- The moving half of a drone arm's fold hinge. It carries the arm tube.
- Datum: the fixed half's flat joint face, on the arm's axis. x runs outward, y to the folding side.
- Fixed half: 22 mm cable bore; a slot 16.2 mm wide with its floor at x = -44; an 8 mm pin at (-35, 27), square to x and y.
- The pin runs in two flanged bushes, 10 mm outside, with 1 mm flanges.
- The arm folds 122°. This part stops it at both ends.
- Lock: a ring with a 30° internal cone, 39.9 mm wide at x = 18.4 and 35.4 mm at x = 22.3, pushes inward with 3.9 kN.
- Arm tube: carbon with an insulating glass ply inside, 35 × 31 mm, from x = 22. Two M4 screws at x = 55.8, on the ±y sides.
- Bending in flight: 69 N m at the face.
- Dust and spray. 2,000 a year.

Most of this part is round about the arm's axis, so it is turned from 6061 bar, and only the hinge tongue, the flat end that it stands on and a short flat on the barrel's +y side are milled.

The spigot is 30.8 mm across, which leaves 0.1 mm all round for glue, and it reaches 53 mm into the tube. With the 22 mm cable bore carried through, its wall is 4.4 mm. The 69 N m gives 33 MPa on its 2,120 mm³ section.

A 39.6 mm barrel carries the matching cone, and its flat end is the open stop. The tongue is 14 mm thick, so with both bush flanges it fills 16 mm of the slot. Its heel is cut flat to lie on the slot's floor at 122°, which makes the folded stop.

The bore flares at the tube end to spare the leads. Cone and barrel are hard anodised against wear. The spigot is masked for bonding.

The model, in CadQuery:

```python
"""Arm plug. x here is 11 mm more than in the brief: the joint face lies at x = 11."""

import math
import cadquery as cq

FOLD = 122
JOINT_FACE = 11
CABLE_BORE = 22
SLOT_FLOOR = -33
PIN_X = -24
PIN_Y = 27
LOCK_PITCH = 2
LOCK_TURNS = 11
CONE_ANGLE = 30
CONE_END_D = 35.8
TONGUE_T, TONGUE_EYE, TONGUE_BACK, HEEL_R, BUSH_D = 14, 8, 18.4, 12, 10
PLUG_D, PLUG_FLAT, TUBE_START, PLUG_END, GLUE_LINE = 39.6, 18, 33, 86, 0.1
TUBE_BORE = 31
COLLAR_END = 41
TUBE_SCREW_D = 4
TUBE_SCREW_X = COLLAR_END + LOCK_TURNS * LOCK_PITCH + 3.8  # the heads stop the undone collar
CABLE_MOUTH = [(PLUG_END - 3, CABLE_BORE / 2), (PLUG_END, CABLE_BORE / 2 + 1.5)]
CONE = [(TUBE_START - (d - CONE_END_D) / 2 / math.tan(math.radians(CONE_ANGLE)), d / 2) for d in (CONE_END_D, PLUG_D)]
PLUG_OUTSIDE = [(PLUG_END, 14.5), (PLUG_END - 2, TUBE_BORE / 2 - GLUE_LINE), (TUBE_START, TUBE_BORE / 2 - GLUE_LINE), *CONE,
                (JOINT_FACE, PLUG_D / 2)]


def sin(degrees):
    return math.sin(math.radians(degrees))


def cos(degrees):
    return math.cos(math.radians(degrees))


def rounding(before, corner, after, radius):
    """Start, middle and end of the arc that rounds a corner."""
    a, b = (before - corner).normalized(), (after - corner).normalized()
    half = a.getAngle(b) / 2
    setback = radius / math.tan(half)
    return corner + a * setback, corner + (a + b).normalized() * (radius / math.sin(half) - radius), corner + b * setback


def outline(points):
    """A closed wire through corners (x, y) or (x, y, radius); the first corner is sharp."""
    spots = [cq.Vector(p[0], p[1], 0) for p in points]
    at = spots[0]
    wire = cq.Workplane("XY").moveTo(at.x, at.y)
    for i in range(1, len(points)):
        if len(points[i]) > 2:
            start, middle, end = rounding(spots[i - 1], spots[i], spots[(i + 1) % len(spots)], points[i][2])
            if (start - at).Length > 1e-6:
                wire = wire.lineTo(start.x, start.y)
            wire = wire.threePointArc((middle.x, middle.y), (end.x, end.y))
            at = end
        else:
            at = spots[i]
            wire = wire.lineTo(at.x, at.y)
    return wire.close()


BUSH_HOLE = cq.Workplane("XY", origin=(PIN_X, PIN_Y, 0)).circle(BUSH_D / 2).extrude(TONGUE_T / 2, both=True)
PLUG_THREADS = cq.Workplane("XZ", origin=(TUBE_SCREW_X, 0, 0)).circle(TUBE_SCREW_D / 2).extrude(TUBE_BORE / 2, both=True)


def tongue_outline():
    """Its heel lies flat on the floor of the base's slot when the arm is folded."""
    inner, floor = CABLE_BORE / 2, PIN_X - SLOT_FLOOR
    tip = 180 - FOLD - math.degrees(math.acos(floor / HEEL_R))
    heel = (PIN_X + HEEL_R * cos(tip), PIN_Y + HEEL_R * sin(tip))
    return outline([(JOINT_FACE, inner), (JOINT_FACE, TONGUE_BACK), (heel[0], TONGUE_BACK, 4.2), heel,
                    (PIN_X + (TONGUE_EYE * sin(FOLD) - floor) / cos(FOLD), PIN_Y + TONGUE_EYE, 6),
                    (PIN_X - TONGUE_EYE, PIN_Y + TONGUE_EYE, TONGUE_EYE), (PIN_X - TONGUE_EYE, PIN_Y - 6, 6), (PIN_X + 4, inner, 6)])


def plug_flat():
    """Where the back of the tongue runs out into the barrel."""
    return outline([(0, TONGUE_BACK), (PLUG_FLAT, TONGUE_BACK, 4.2), (PLUG_FLAT, PLUG_D), (0, PLUG_D)])


result = (
    cq.Workplane("XY")
    .polyline([*PLUG_OUTSIDE, (JOINT_FACE, CABLE_BORE / 2), *CABLE_MOUTH])
    .close()
    .revolve(360, (0, 0, 0), (1, 0, 0))
    .cut(plug_flat().extrude(PLUG_D, both=True))
    .union(tongue_outline().extrude(TONGUE_T / 2, both=True))
    .cut(BUSH_HOLE)
    .cut(PLUG_THREADS)
)
```
